Wanted: a 2.5-inch class propeller for a camera quadcopter, turning anticlockwise seen from above, 3,000 a year. It sits on a flat face, unbroken to 7.4 mm across, from which a plain 1.49 mm shaft stands up 4.8 mm, and pilots must be able to change it outdoors with no small parts to lose. At 36,000 rpm it should give 1.25 N for about 7 mN m, and it must survive 45,000 rpm in a dive; the nearest fixed part stands 34.0 mm from the axis.

Thin twisted blades in these numbers call for injection moulding. PA6 flows into thin sections and bends before it breaks. It takes up moisture, so the grip needs testing in damp air.

Three blades reach 32.5 mm, 1.5 mm short of the nearest part. They thin from 1.25 mm at the root to 0.55 at the tip, with edges rounded to 0.5 so that they fill. At 45,000 rpm a blade pulls with about 0.15 g x 16 mm x (4,712/s)² = 53 N, or 10 MPa over 5.3 mm² at the root.

The hub is 9.2 mm across and 3.8 mm high, cored from below to keep its walls near 1.1 mm, and has draft. The top of its bore is 1.48 mm and centres it. Three ribs, each crushed by 0.1 mm, hold it without screws; ramps at their feet start the shaft. Two 2 mm holes, 5 mm apart, suit the usual T-mount and stay empty here. They leave webs of only 0.67 mm beside the bore, the hub's thinnest walls.

The part in CadQuery (millimetres):

```python
"""Propeller CCW."""

import math
import cadquery as cq

SHAFT_D = 1.5
GROUND_D = SHAFT_D - 0.01  # the shaft as ground: it slips through a bearing at the low limit of ISO 492
BLADES, HUB_D, HUB_H = 3, 9.2, 3.8
HUB_BORE, HUB_BOSS_D, HUB_WALL, HUB_ROOF = GROUND_D - 0.01, 3.7, 1.1, 1.2  # cored from below
HUB_DRAFT, POCKET_DRAFT = 0.5, 1
HUB_HOLE_D, HUB_HOLES_APART = 2, 5  # T-mount holes, empty on this motor
RIB_D, RIB_GRIP, RIB_LEAD_IN, RELIEF_D, RELIEF_L = 0.5, 0.2, 0.6, 1.6, 2  # crush ribs in the bore
BLADE_EDGE, CAMBER = 0.5, 0.04  # both edges are rounded to this thickness, the least that fills
BLADE = [  # radius, leading edge (y, z), trailing edge (y, z), thickness
    (3.7, 2.2, 3.1, -2.1, 0.5, 1.25), (6.5, 3.0, 3.3, -3.1, 0.4, 1.1), (10, 3.7, 3.6, -4.0, 0.4, 0.9),
    (15, 3.8, 3.9, -4.4, 1.0, 0.8), (20, 3.1, 3.8, -4.4, 1.6, 0.75), (25, 1.9, 3.5, -4.2, 2.1, 0.7),
    (29, 0.4, 3.1, -4.0, 2.2, 0.65), (31.3, -1.1, 2.7, -3.8, 2.2, 0.6), (32.3, -2.2, 2.45, -3.5, 2.2, 0.55)]
AEROFOIL = [(0, 0), (0.1, 0.35), (0.3, 0.75), (0.55, 1), (0.78, 1), (0.94, 0.62), (1, 0)]  # from the trailing edge: share of the chord, share of the thickness


def turned_part(profile):
    """A solid of revolution about Z from its half section (radius, height)."""
    return cq.Workplane("XZ").polyline(profile).close().revolve(360, (0, 0, 0), (0, 1, 0))


def blade_line(row, sense, side):
    """Points from the trailing to the leading edge of a blade section: its back (side 1), camber line (0) or face (-1). Back and face end where the edges' rounding begins."""
    r, lead_y, lead_z, trail_y, trail_z, thick = row
    width, rise, points = lead_y - trail_y, lead_z - trail_z, []
    rounding = abs(side) * BLADE_EDGE * 0.4 / width
    for s, share in AEROFOIL:
        s = rounding + s * (1 - 2 * rounding)
        camber = 4 * CAMBER * width * s * (1 - s)
        half = (BLADE_EDGE + (thick - BLADE_EDGE) * share) / 2 * math.hypot(1, rise / width + 4 * CAMBER * (1 - 2 * s))
        points.append(cq.Vector(r, sense * (trail_y + width * s), trail_z + rise * s + camber + side * half))
    return points


def blade(sense):
    sections, steps = [], list(range(len(AEROFOIL)))
    for row in BLADE:
        back, face = blade_line(row, sense, 1), blade_line(row, sense, -1)
        tail, nose = (cq.Vector(row[0], sense * y, (back[k].z + face[k].z) / 2) for y, k in ((row[3], 0), (row[1], -1)))
        sections.append(cq.Wire.assembleEdges([
            cq.Edge.makeSpline(back, parameters=steps), cq.Edge.makeThreePointArc(back[-1], nose, face[-1]),
            cq.Edge.makeSpline(face[::-1], parameters=steps), cq.Edge.makeThreePointArc(face[0], tail, back[0])]))
    return cq.Solid.makeLoft(sections)


def hub():
    return cq.Workplane("XY").circle(HUB_D / 2).extrude(HUB_H, taper=HUB_DRAFT)


def hub_pockets():
    """The two screw holes, and two pockets in the hub's underside between them."""
    centres = [(-HUB_HOLES_APART / 2, 0), (HUB_HOLES_APART / 2, 0)]
    outline = (
        cq.Sketch()
        .circle(HUB_D / 2 - HUB_WALL)
        .circle(HUB_BOSS_D / 2, mode="s")
        .push(centres)
        .circle(HUB_HOLE_D / 2 + HUB_WALL, mode="s")
        .reset()
    )
    holes = (
        cq.Workplane("XY")
        .pushPoints(centres)
        .circle(HUB_HOLE_D / 2 + HUB_H * math.tan(math.radians(HUB_DRAFT)))
        .extrude(HUB_H, taper=HUB_DRAFT)
    )
    return cq.Workplane("XY").placeSketch(outline).extrude(HUB_H - HUB_ROOF, taper=POCKET_DRAFT).union(holes)


def hub_bore():
    """The shaft's hole: its top centres the propeller, and three ribs that the shaft crushes hold it; each starts with a ramp."""
    r = RIB_D / 2
    rib = turned_part([(0, 0), (0.05, 0), (r, RIB_LEAD_IN), (r, HUB_H), (0, HUB_H)]).val()
    ribs = (
        cq.Workplane("XY")
        .polarArray((GROUND_D - RIB_GRIP) / 2 + r, 0, 360, BLADES)
        .eachpoint(lambda loc: rib.moved(loc))
    )
    return (
        cq.Workplane("XY")
        .circle(HUB_BORE / 2).extrude(HUB_H)
        .union(cq.Workplane("XY").circle(RELIEF_D / 2).extrude(RELIEF_L))
        .cut(ribs)
    )


sense = 1

drum, wing, pockets, bore = hub(), blade(sense), hub_pockets(), hub_bore()
wings = cq.Workplane("XY").polarArray(0, 0, 360, BLADES).eachpoint(lambda loc: wing.moved(loc))

result = drum.union(wings).cut(pockets).cut(bore)
```
